This propeller turns anticlockwise, seen from above, on two corners of a palm-sized quadcopter: 600,000 a year. It should lift about 13 g at 29,000 rpm, where the motor gives its rated 0.5 mN·m. Datum: rotor axis at ground level, z up. The shaft is 0.8 mm thick and ends at z = 27.8; the top of the motor's housing is at z = 24.4. A removable guard's hoop comes within 27.3 mm of the axis. With the arm folded, the craft's body lies under the blades, up to z = 26.0. Nothing may stand above z = 30. It is fitted by pressing on by hand, must come off for a motor change, and will hit furniture.

Furniture strikes decide the material: polypropylene bends where a stiffer plastic would chip. The propeller is one moulding with two blades.

A 46 mm diameter uses the room inside the hoop and leaves 4.3 mm to its nearest point. The chord peaks at 6.8 mm, 12 mm from the axis. Pitch falls from 36° near the hub to 10° at the tip. From 12 mm outward that is an advance of about 25 mm a turn (2π × 12 × tan 18° = 24.5), so the outer blade works evenly. Blades are 0.7 mm thick, so that the mould fills. Their lowest edge is at z = 26.2, just clear of the folded body. The 13 g of lift is still to be tested.

The 0.76 mm bore grips the 0.8 mm shaft over about 3 mm. The shaft's end stops on a step, which sets the height and leaves 0.2 mm over the housing. A 0.5 mm vent lets air out.

The model, in build123d:

```python
"""Propeller A."""

from math import cos, radians, sin
from build123d import *

HEIGHT = 30
LEAD_IN = 0.3
MOTOR_Z = 23.3
SHAFT_D = 0.8
SHAFT_OUT = 4.5
PROP_R, BLADE_Z, BLADE_CAMBER = 23, 27.6, 0.04
BLADE_T = 0.7  # the least wall that PP fills
BLADE = [(1, 2.6, 36), (4, 4.1, 30), (8, 5.9, 23), (12, 6.8, 18), (16, 6.6, 14), (19, 5.9, 12), (21, 4.7, 11), (22.4, 2.9, 10), (PROP_R, 1.2, 10)]  # radius, chord, pitch angle
HUB_R, HUB_Z0, HUB_DOME, NECK_R, NECK_Z = 1.9, 26.2, 1.5, 1.5, 24.6
HUB_BORE_D, HUB_VENT_D = SHAFT_D - 0.04, 0.5  # the shaft's end stops on the step between them
ON_BASE = (Align.CENTER, Align.CENTER, Align.MIN)
TALL = 40  # for cuts that run right through


def blade_section(r, chord, pitch, hand):
    """A cambered section of the blade that points along x."""
    half = (chord - BLADE_T) / 2
    with BuildSketch(Plane(origin=(r, 0, BLADE_Z), x_dir=(0, cos(radians(pitch)), hand * sin(radians(pitch))), z_dir=(1, 0, 0))) as section:
        with BuildLine():
            arc = ThreePointArc((-half, 0), (0, 2 * half * BLADE_CAMBER), (half, 0))
        SlotArc(arc, BLADE_T)
    return section.sketch


hand = 1

with BuildPart() as blade:
    loft([blade_section(*row, hand) for row in BLADE])
with BuildPart() as prop:
    with BuildSketch(Plane.XZ) as hub:
        Polygon((0, NECK_Z), (NECK_R, NECK_Z), (NECK_R, HUB_Z0 - 0.4), (HUB_R, HUB_Z0), (HUB_R, HEIGHT), (0, HEIGHT), align=None)
        fillet(hub.vertices().group_by(Axis.Y)[-1].sort_by(Axis.X)[-1], HUB_DOME)
    revolve(axis=Axis.Z)
    with PolarLocations(0, 2):
        add(blade.part)
    with Locations((0, 0, NECK_Z)):
        Cylinder(HUB_BORE_D / 2, MOTOR_Z + SHAFT_OUT - NECK_Z, align=ON_BASE, mode=Mode.SUBTRACT)
        Cylinder(HUB_VENT_D / 2, TALL, align=ON_BASE, mode=Mode.SUBTRACT)
        Cone(HUB_BORE_D / 2 + LEAD_IN, HUB_BORE_D / 2, LEAD_IN, align=ON_BASE, mode=Mode.SUBTRACT)

result = prop.part
```
